Two driven wheels of a small floor robot share this axle, 200,000 a year. Measured along it from the middle, the wheels have blind bores of 1.97 mm, 12 mm deep, that open at ±18, and they stand on the floor at ±25 with up to 5 N each. A bevel gear with a through bore of 2.47 mm is pressed on from the minus end to cover -12.9 to -3.9, where it must stop by itself; it brings in up to 0.11 N m. The axle turns in greased plastic bores of 2.15 mm between 13 and 14.5 on both sides, a fixed rib at -2.3 limits its travel toward plus, and another gear's hub passes 2.7 mm over its centreline within 2.9 mm of the middle.

The bores ask for 2 mm at the wheels and bearings and 2.5 mm under the gear. I head the axle from steel wire, since forming makes the steps without chips. It is 60 mm long, so both ends reach the floors of the wheel bores.

The gear has to pass one wheel seat to reach its own. With a seat 0.5 mm thicker than the end, it slides over the end's knurl untouched and grips only where it belongs. A collar 4 mm across and 1.2 mm wide stops it at -3.9 and meets the fixed rib on its other face. The collar's radius of 2 mm passes under the neighbouring hub with 0.7 mm to spare.

Bending is mild: 5 N at 10.5 mm from the bearing's outer face gives 32 x 52/(π x 2³) = 66 MPa. Plain seats would hold by 0.03 mm of interference alone, which slackens as the plastic creeps, while 0.11 N m pulls with 0.11/0.00125 = 88 N round the gear's bore. So fine straight knurls, rolled on after heading, carry the torque: 2.55 mm across under the gear, from -12.1 to -4.2, and 2.05 mm across under the wheels, from ±18 to ±29.7, so that none runs in a bearing. Small chamfers lead the hubs on.

The model, in build123d:

```python
"""Axle."""

from build123d import *

POINT = 0.2  # chamfer of pins and shafts
TURRET_W = 29
TURRET_WALL = 1.5
AXLE_D, AXLE_L = 2, 60
AXLE_COLLAR = (4, 1.2)
SEAT_D = 2.5
KNURL = 0.05  # what a fine straight knurl adds to the diameter
KNURL_GAP = 0.3  # from a knurl to the end or shoulder beside it
WHEEL_FROM = 18  # where the wheels' bores begin
CROWN_SPAN = (3.9, 7.7)
CROWN_HUB = (0.1 + TURRET_WALL - TURRET_W / 2, -CROWN_SPAN[0])  # its back runs on the housing and keeps the teeth in mesh
CENTRE = [(0, 0)]


def outline(corners, plane=Plane.XY):
    """A closed sketch; a corner with a third number is rounded to that radius."""
    with BuildSketch() as sketch:
        Polygon(*[corner[:2] for corner in corners], align=None)
        for u, v, radius in (corner for corner in corners if len(corner) == 3):
            fillet(sketch.vertices().sort_by_distance((u, v, 0))[0], radius)
    return plane * sketch.sketch


def turned(profile, spots=CENTRE, mode=Mode.ADD):
    """Revolves a profile of (radius, z) about an upright axis at each spot."""
    solid = revolve(outline(profile, Plane.XZ), Axis.Z, mode=Mode.PRIVATE)
    with Locations(*spots):
        add(solid, mode=mode)


def shaft_profile(start, *steps):
    """(radius, z) round a shaft whose steps are each a diameter and the z at which it ends; a step that a hub is pressed over begins with a lead-in."""
    corners, z0 = [(0, start)], start
    for before, (d, z1), after in zip((0, *[d for d, z in steps]), steps, (*[d for d, z in steps[1:]], 0)):
        first, last = (POINT if not other else POINT / 2 for other in (before, after))
        corners += [(d / 2 - first, z0), (d / 2, z0 + first)] if before < d else [(d / 2, z0)]
        corners += [(d / 2, z1 - last), (d / 2 - last, z1)] if after < d else [(d / 2, z1)]
        z0 = z1
    return corners + [(0, z0)]


def knurl(d, z0, z1):
    """Fine straight ridges along a seat that is d across, from z0 up to z1."""
    foot, crest = d / 2 - KNURL, (d + KNURL) / 2
    with BuildSketch(Plane.XY.offset(z0)) as ridges:
        with PolarLocations(0, round(10 * d)):
            Polygon((foot, foot - crest), (crest, 0), (foot, crest - foot), align=None)
    extrude(ridges.sketch, z1 - z0, dir=(0, 0, 1))


AXLE_STEPS = (-AXLE_L / 2, (AXLE_D, CROWN_HUB[0] + 0.5), (SEAT_D, CROWN_HUB[1]), (AXLE_COLLAR[0], CROWN_HUB[1] + AXLE_COLLAR[1]), (AXLE_D, AXLE_L / 2))

with BuildPart() as axle:
    turned(shaft_profile(*AXLE_STEPS))
    knurl(SEAT_D, CROWN_HUB[0] + 0.5 + KNURL_GAP, CROWN_HUB[1] - KNURL_GAP)
    knurl(AXLE_D, KNURL_GAP - AXLE_L / 2, -WHEEL_FROM)
    knurl(AXLE_D, WHEEL_FROM, AXLE_L / 2 - KNURL_GAP)

result = axle.part
```
